Seen from where the hinge axis crosses the arm's centre line, this is the lower half of a drone's folding arm, closing an upper half along a flat seam 13 mm wide at the root, 11.4 mm near the tip and 29.6 mm round under the motor, whose shaft stands 107.3 mm out. The hinge axis lies in the seam at 58.8 degrees to the arm; on it sits an 8 mm hollow pin with a head 10.5 mm across and 1.5 mm thick, whose underside is 3.5 mm inside the arm's bearing face, itself 6.5 mm inboard of the datum. The motor lifts with up to 5.9 N, a spring pulls the pin inboard with 90 N, wires run from pin to motor, and a lamp behind the motor's far side needs a window 18 mm wide and 6.5 mm deep; 500,000 are needed a year, for outdoor use from -10 to 40 °C.

Upward thrust puts the lower half of the arm in tension. Together the halves form an oval tube, about 13 x 14 mm at the root. With 1.2 mm walls its section modulus is about 130 mm³, and 5.9 N at 100 mm gives about 4.5 MPa. PA6-GF30 carries that easily and keeps the arm stiff.

It is moulded as an open half shell, so the wire channel needs no core pulled along it, and is then welded to the upper half. The weld is ultrasonic, and between two plain flat seams nothing would start the melt, so the joint would be weak and uneven. A pointed ridge 0.5 mm high and 0.6 mm wide at its foot therefore runs along the middle of this half's 1.2 mm seam wall, and the upper half's seam stays flat. The ridge breaks off at the lamp's window, and ends 0.6 mm short of the bearing face to keep melt off it. Two tongues, 1.5 mm high, stand at the sides of the motor end and line up the seam.

At the hinge, a 3.5 mm wall and a 1 mm wall trap the pin's head between them; both have half bores for the pin and its wires. The spring's 90 N presses the head's 36 mm² underside on the 3.5 mm wall with about 2.5 MPa, which PA6-GF30 bears easily. The bowl under the motor is 9 mm deep, with walls leaning 8 degrees, and is cut open at its far side for the lamp's window.

CAD program (build123d, mm):

```python
"""Rear arm cover left."""

import math
from functools import cache
from build123d import *

X, Y, Z = Vector(1, 0, 0), Vector(0, 1, 0), Vector(0, 0, 1)
SIDES = (1, -1)  # both sides of the arm's centre line; only the pivot, seat and motor points below are in the aircraft's frame, nose to -y and left to +x
WALL = 1.2
DRAFT = 0.6
PLAY = 0.2
FAR = 400
SCREW_HOLE = 2.4
PILOT_D = 1.7
BOSS_D = 4.4
SPLIT_Z = 27
LAMP_PEG = 4.5
FRONT_PIVOT, FRONT_MOTOR = Vector(37.2, -49, 61.5), Vector(150, -112, 61.5)
REAR_SEAT, REAR_MOTOR = Vector(39.2, 63.8, SPLIT_Z), Vector(138, 114, SPLIT_Z)
REAR_SKEW = -29  # the rear hinge points outward and forward, so half a turn lays the arm along the hull
FRONT_KNUCKLE_R, KNUCKLE_R, KNUCKLE_UP, KNUCKLE_DOWN, KNUCKLE_L, KNUCKLE_MID, KNUCKLE_WALL = 7.4, 8, 7.5, 6.5, 15, 6.5, 3.5
REAR_AXIS = X.rotate(Axis.Z, REAR_SKEW)
REAR_PIVOT = REAR_SEAT + REAR_AXIS * KNUCKLE_MID
FRONT_L, REAR_L = (FRONT_MOTOR - FRONT_PIVOT).length, (REAR_MOTOR - REAR_PIVOT).length
FRONT_HEADING, REAR_HEADING = (math.degrees(math.atan2(v.Y, v.X)) for v in (FRONT_MOTOR - FRONT_PIVOT, REAR_MOTOR - REAR_PIVOT))
FRONT_BEAM = [(6, 6.8, 5.6), (5.5, 6.4, 4.8), (5.1, 6, 4.2), (5, 5.9, 3.9), (6, 6.6, 4.2)]  # half width, height over and under the seam, root to tip
REAR_BEAM = [(6.6, 7.2, 6.6), (6.3, 6.8, 5.6), (5.9, 6.4, 4.8), (5.7, 6.2, 4.2), (6.4, 6.6, 4.2)]
NACELLE_R, NACELLE_UP, NACELLE_DOWN, SEAT_Z, SEAT_T = 14.8, 8, 9, 7.5, 2
PIVOT_D = 8
PIVOT_HEAD_T = 1.5
LENS_HALF, LENS_DEPTH = 9, 6.5
RIDGE_W, RIDGE_H = 0.6, 0.5  # the ridge on the seam that starts the ultrasonic weld
LEAD_SLOT_X = -10.5
GRIP_W, GRIP_LIP = 2.6, 2.9  # slotted ribs grip an arm's wires at both sides of its hinge
ARM_GRIP = Vector(-27, 0, 2.5)
MOTOR_BASE = 25.6
MOTOR_PCD = 16


def block(x0=-FAR, x1=FAR, y0=-FAR, y1=FAR, z0=-FAR, z1=FAR):
    return Solid.make_box(abs(x1 - x0), abs(y1 - y0), abs(z1 - z0), Plane((min(x0, x1), min(y0, y1), min(z0, z1))))


def peg(at, d, length, way=Z, draft=DRAFT):
    """A boss or core pin, d across at its root; a negative length runs against way."""
    plane, tip = Plane(at, z_dir=way * math.copysign(1, length)), d / 2 - abs(length) * math.tan(math.radians(draft))
    return Solid.make_cone(d / 2, tip, abs(length), plane) if draft else Solid.make_cylinder(d / 2, abs(length), plane)


def pad(at, length, width, height, corner=0.0, draft=DRAFT, turn=0):
    """A drafted rib, pad or pocket, of that size at its root; a negative height hangs down."""
    less = 2 * abs(height) * math.tan(math.radians(draft))
    with BuildPart() as part:
        for z, cut in ((0, 0), (height, less)):
            with BuildSketch(Plane(Vector(at) + Z * z)):
                if corner:
                    RectangleRounded(length - cut, width - cut, max(corner - cut / 2, 0.2), rotation=turn)
                else:
                    Rectangle(length - cut, width - cut, rotation=turn)
        loft(ruled=True)
    return part.part


def wire_grip(at, mouth, width, height, turn=0):
    """A rib with a slot round the wires at that place, open upward (mouth 1) or downward."""
    along = Y.rotate(Axis.Z, turn)
    with BuildPart() as rib:
        add(pad(at + Z * mouth * GRIP_LIP, width, 1, -mouth * height, draft=-DRAFT, turn=turn))
        add([peg(at - along, GRIP_W, 2, along, 0), pad(at, GRIP_W + 0.02, 2, mouth * (GRIP_LIP + 1), draft=-DRAFT, turn=turn)], mode=Mode.SUBTRACT)
    return rib.part


def curve(poles, degree=2):
    spans = len(poles) - degree
    return Edge.make_bspline(poles, [0] * degree + list(range(spans + 1)) + [spans] * degree, degree)


def beam(rows, length, side, inset):
    """The half of an arm's beam over (side 1) or under its seam."""
    sections = []
    for k, (half, up, down) in enumerate(rows):
        x, w, h, past = (length - 9 + inset) * k / (len(rows) - 1), half - inset, side * ((up if side > 0 else down) - inset), -side * (0.5 + inset)
        poles = [(x, w, past), (x, 0.96 * w, 0.7 * h), (x, 0.6 * w, h), (x, -0.6 * w, h), (x, -0.96 * w, 0.7 * h), (x, -w, past)]
        sections.append(Wire([curve(poles), Edge.make_line(poles[-1], poles[0])]))
    return Solid.make_loft(sections)


def cup(radius, depth, draft, edge, side, inset, floor=WALL):
    """A round end of an arm, over or under its seam."""
    r, h, past, slope = radius - inset, depth - inset * floor / WALL, 2 + inset, math.tan(math.radians(draft))
    with BuildPart() as part:
        with BuildSketch(Plane.YZ) as section:
            Polygon(*[(0, -side * past), (r + past * slope, -side * past), (r - h * slope, side * h), (0, side * h)][::side], align=None)
            fillet(section.vertices().sort_by_distance((r, side * h, 0))[0], max(edge - inset, 0.5))
        revolve(axis=Axis.Z)
    return part.part


def nacelle(side, inset):
    return cup(NACELLE_R, NACELLE_UP, 2, 1, 1, inset, NACELLE_UP - SEAT_Z + SEAT_T) if side > 0 else cup(NACELLE_R, NACELLE_DOWN, 8, 4, -1, inset)


REAR_KNUCKLE = Rot(0, 0, REAR_SKEW - REAR_HEADING) * Pos(-KNUCKLE_MID, 0, 0) * Rot(0, 90, 0)  # z runs out along the hinge from its seat


@cache
def arm_skin(front, side, inset=0.0):
    length = FRONT_L if front else REAR_L
    with BuildPart() as part:
        if front:
            add(cup(FRONT_KNUCKLE_R, KNUCKLE_UP, 1, 0.5, 1, inset) if side > 0 else cup(FRONT_KNUCKLE_R, KNUCKLE_DOWN, 2, 2, -1, inset))
        else:
            barrel = peg((0, 0, inset), 2 * (KNUCKLE_R - inset), KNUCKLE_L - 2 * inset, draft=0)
            add(REAR_KNUCKLE * barrel.fillet(4.5 - inset, barrel.edges().group_by(Axis.Z)[-1]))
        add(beam(FRONT_BEAM if front else REAR_BEAM, length, side, inset))
        add(Pos(length, 0, 0) * nacelle(side, inset))
    return part.part


MOTOR_HOLES = [X.rotate(Axis.Z, 45 + 90 * k) * MOTOR_PCD / 2 for k in range(4)]


def weld_ridge():
    """The pointed ridge along the middle of the rear cover's seam wall. It also crosses the room, which is cut out of it later."""
    seat = REAR_KNUCKLE * Rot(0, -90, 0)
    with BuildPart() as ridge:
        for sign, mode in ((1, Mode.ADD), (-1, Mode.SUBTRACT)):  # outer and inner flanks, round the hinge and the motor
            more = sign * RIDGE_W
            add([seat * pad((0, 0, 0), 2 * KNUCKLE_L - WALL + more, 2 * KNUCKLE_R - WALL + more, RIDGE_H, 4.5 - (WALL - more) / 2, sign * 30),
                 peg((REAR_L, 0, 0), 2 * NACELLE_R - WALL + more, RIDGE_H, draft=sign * 30)], mode=mode)
        add(seat * block(x1=WALL / 2), mode=Mode.SUBTRACT)  # keeps melt off the bearing face
        for s in SIDES:  # along the beam, with its foot sunk into the wall
            rows = [((REAR_L - 9) * k / (len(REAR_BEAM) - 1), s * (half - WALL / 2)) for k, (half, _, _) in enumerate(REAR_BEAM)]
            add(Solid.make_loft([Wire.make_polygon([(x, y - 0.6 * RIDGE_W, -0.1), (x, y + 0.6 * RIDGE_W, -0.1), (x, y, RIDGE_H - 0.02)]) for x, y in rows], ruled=True))
    return ridge.part


def arm_half(front, side):
    """An arm (side 1) or its cover, from the hinge along x, with the seam at z = 0."""
    length = FRONT_L if front else REAR_L
    with BuildPart() as room:
        add(arm_skin(front, side, WALL))
        if not front:  # two walls shut the pivot's head in
            seat = REAR_KNUCKLE * Rot(0, -90, 0)
            add([seat * pad((x + t / 2, 0, 0), t, 2 * KNUCKLE_R - 1, side * KNUCKLE_R, draft=-DRAFT) for x, t in ((-0.02, KNUCKLE_WALL), (KNUCKLE_WALL + PIVOT_HEAD_T + 0.05, 1))], mode=Mode.SUBTRACT)
        elif side > 0:
            add(peg((0, 0, KNUCKLE_UP), 2 * FRONT_KNUCKLE_R - 1, -KNUCKLE_WALL), mode=Mode.SUBTRACT)
        if side > 0:
            add(wire_grip(ARM_GRIP + X * length, -1, 12, 7, 90), mode=Mode.SUBTRACT)
        else:
            add([pad((length, s * (NACELLE_R - 1.7), 0), 1, 2.6, -NACELLE_DOWN, draft=-DRAFT) for s in SIDES], mode=Mode.SUBTRACT)
    with BuildPart() as half:
        add(arm_skin(front, side))
        add(block(z0=0, z1=-side * FAR), mode=Mode.SUBTRACT)
        if not front and side < 0:
            add(weld_ridge())
        add(room.part, mode=Mode.SUBTRACT)
        if not front:
            add(REAR_KNUCKLE * peg((0, 0, -1), PIVOT_D, KNUCKLE_WALL + PIVOT_HEAD_T + 2.1, draft=0), mode=Mode.SUBTRACT)
        if side > 0:
            add(peg((length, 0, SEAT_Z), MOTOR_BASE + PLAY, 1, draft=-20), mode=Mode.SUBTRACT)  # locates the motor
            with BuildSketch(Plane((length, 0, SEAT_Z))):
                with Locations(*MOTOR_HOLES):
                    Circle(SCREW_HOLE / 2)
                with Locations((LEAD_SLOT_X, 0)):
                    RectangleRounded(3.4, 6, 1.2)
            extrude(amount=-SEAT_T, mode=Mode.SUBTRACT)
            add([peg((length + x, 0, 0), d, SEAT_Z - SEAT_T, draft=-DRAFT) for x, d in ((0, BOSS_D), (LAMP_PEG, 2.2))])  # carry the lamp board
            add(peg((length + LAMP_PEG, 0, 0), 1.4, -1.2, draft=3))
            add(peg((length, 0, 0), PILOT_D, 6), mode=Mode.SUBTRACT)
        else:
            add([pad((length, s * (NACELLE_R - 2.15), 0), 1, 1.6, 1.5, draft=3) for s in SIDES])  # tongues locate the cover
            add(block(length + 5, FAR, -LENS_HALF, LENS_HALF, -LENS_DEPTH), mode=Mode.SUBTRACT)
    return half.part


@cache
def make_rear_arm_cover_left():
    return arm_half(False, -1)


result = make_rear_arm_cover_left()
```
